- Shuts an oil port so tightly that a person can sit on the trapped oil without sinking.
- The port is reamed 6 H7 in an aluminium floor. A 90 degree cone opens it to 8.5 mm at the surface, which is the datum.
- A ground 3 mm steel stem comes up through the port and moves the part. With the valve shut, the stem's end is 1.9 mm above the floor. The two must not separate.
- Lift: 2 mm.
- Room above the floor: 5.5 mm high and 13 mm wide.
- Oil presses from above with 10.9 MPa when shut.
- Clean mineral oil, many cycles a day, 100 pieces a year.

A metal cone alone would seep, so an O-ring of 4 × 1.5 mm does the sealing. It sits in a 4.1 mm neck, 1.6 mm wide, and closes against the port's cone.

At 10.9 MPa a soft ring would creep into any gap behind it. Below the neck, therefore, a 5.94 mm nose enters the reamed port and leaves only 0.03 mm all round.

The 9.2 mm head lands on the floor, so the ring is never crushed. Taking pressure over the full 8.5 mm mouth, the load is 620 N, and the landing ring of 9.7 mm² sees 64 MPa. The head is 3 mm high, so it clears the roof by 0.5 mm at full lift.

A blind 2.97 mm hole from below takes the stem as a press fit. Nose, groove, landing face and hole are turned in one chucking from 303 stainless, so they stay coaxial.

CAD program (FreeCAD, mm):

```python
"""Valve poppet."""

import FreeCAD as App
import Part
from FreeCAD import Vector

PLAY = 0.03
DOWEL_GRIP = 0.03
LEAD_IN = 0.5
FLOOR_Z = 38
PORT_D = 6
POPPET_HEAD, POPPET_NECK, POPPET_NOSE, POPPET_LIFT = (9.2, 0, 3), (4.1, -1.6, 0), (PORT_D - 2 * PLAY, -2.3, -1.6), 2  # its O-ring seals in the port's cone, its nose closes the reamed port behind the ring, and its head lands on the floor
STEM_D = 3
STEM_L = 57
CAM_Z = -20
CAM_LOW = 2.4
CAM_RISE = 2.5
CAM_T = CAM_LOW + CAM_RISE
STEM_Z = CAM_Z + CAM_T  # its foot, with the valve open
POPPET_Z = FLOOR_Z + POPPET_LIFT
C = LEAD_IN


def bevelled(d, z0, z1, c=C):
    """A diameter from z0 to z1 with a chamfer at both ends; a negative chamfer opens a bore."""
    return [(d / 2 - c, z0), (d / 2, z0 + abs(c)), (d / 2, z1 - abs(c)), (d / 2 - c, z1)]


def steps(*runs):
    """Diameters (d, z0, z1), one after the other."""
    return [(d / 2, z) for d, z0, z1 in runs for z in (z0, z1)]


STEM_TOP = STEM_Z + STEM_L - POPPET_Z  # the stem is pressed to the floor of the poppet's hole
VALVE_POPPET = [*bevelled(*POPPET_NOSE)[:2], steps(POPPET_NOSE)[1], *steps(POPPET_NECK, POPPET_HEAD)[:3], *bevelled(*POPPET_HEAD)[2:]], [
    *steps((STEM_D - DOWEL_GRIP, POPPET_NOSE[1], STEM_TOP)), (0, STEM_TOP), (0, POPPET_HEAD[2])]


def half_section(profile):
    outside, inside = profile
    points = [Vector(r, 0, z) for r, z in outside + inside[::-1]]
    return Part.Face(Part.makePolygon(points + points[:1]))


profile = VALVE_POPPET

result = half_section(profile).revolve(Vector(0, 0, 0), Vector(0, 0, 1), 360)
Part.show(result)
```
